A wheel axle that is screwed into a skate's frame must not work loose as the wheel reverses. This piece locks its outer end to the side wall. The axle's end face is 42 mm in diameter and stands about 2 mm outside the wall, a distance that varies with the welded frame. It has an M8 thread in its centre, behind a 17 mm hexagon socket. The axle can stop at any angle when it is tightened. The wall carries a shoulder screw, 6 mm in diameter with 10 mm of free length, 30 mm from the axle's centre. A lifting ring hangs across the axle, and nothing in its way may stand more than 6.4 mm beyond the end face. Grit and knocks are normal. Four serve each skate, 1,200 a year.

Because the axle's final angle is unknown, a shaped fit on its hexagon would rarely line up with the wall. I clamp a flat arm to the end face with one central M8 screw instead: it can be turned to meet the shoulder screw and is then tightened. It holds by friction, so it guards against creeping loose and not against a wrench.

The arm is 6 mm S355, which leaves 0.4 mm to the ring. For the same reason the M8 hole is countersunk and its screw lies flush.

The outline is a teardrop: a 21 mm radius covers the axle's end, and tangents run to a 10 mm radius at the tip. The tip's 6.6 mm hole slides along the 6 mm shoulder, so the frame's welded width doesn't strain it. The laser cuts the outline, and both holes are drilled.

CAD program (FreeCAD, mm):

```python
"""Keeper. Screwed to the end of the axle, it locks it; its tip slides on a shoulder screw in the side wall."""

import math
import FreeCAD as App
import Part
from FreeCAD import Vector

CLEAR = {3: 3.4, 5: 5.5, 6: 6.6, 8: 9, 10: 11}  # clearance holes, ISO 273 medium
KEEPER_T = 6
KEEPER_R = 21
KEEPER_TIP_R = 10
KEEPER_REACH = 30
KEEPER_PIN = 6

turn = math.acos((KEEPER_R - KEEPER_TIP_R) / KEEPER_REACH)
c, s = math.cos(turn), math.sin(turn)
heel_top = Vector(KEEPER_R * c, KEEPER_R * s, 0)
heel_bottom = Vector(KEEPER_R * c, -KEEPER_R * s, 0)
tip_top = Vector(KEEPER_REACH + KEEPER_TIP_R * c, KEEPER_TIP_R * s, 0)
tip_bottom = Vector(KEEPER_REACH + KEEPER_TIP_R * c, -KEEPER_TIP_R * s, 0)

heel = Part.Arc(heel_top, Vector(-KEEPER_R, 0, 0), heel_bottom)
tip = Part.Arc(tip_bottom, Vector(KEEPER_REACH + KEEPER_TIP_R, 0, 0), tip_top)
outline = Part.Wire([
    heel.toShape(),
    Part.LineSegment(heel_bottom, tip_bottom).toShape(),
    tip.toShape(),
    Part.LineSegment(tip_top, heel_top).toShape(),
])
keeper = Part.Face(outline).extrude(Vector(0, 0, KEEPER_T))
keeper = keeper.cut(Part.makeCylinder(CLEAR[KEEPER_PIN] / 2, KEEPER_T + 2, Vector(KEEPER_REACH, 0, -1)))

keeper = keeper.cut(Part.makeCylinder(CLEAR[8] / 2, KEEPER_T + 2, Vector(0, 0, -1)))
sink_r = 2.24 * 8 / 2  # ISO 10642 M8
# 90 degree countersink: as deep to its apex as its radius
keeper = keeper.cut(Part.makeCone(sink_r, 0, sink_r, Vector(0, 0, KEEPER_T), Vector(0, 0, -1)))

result = keeper
Part.show(result)
```
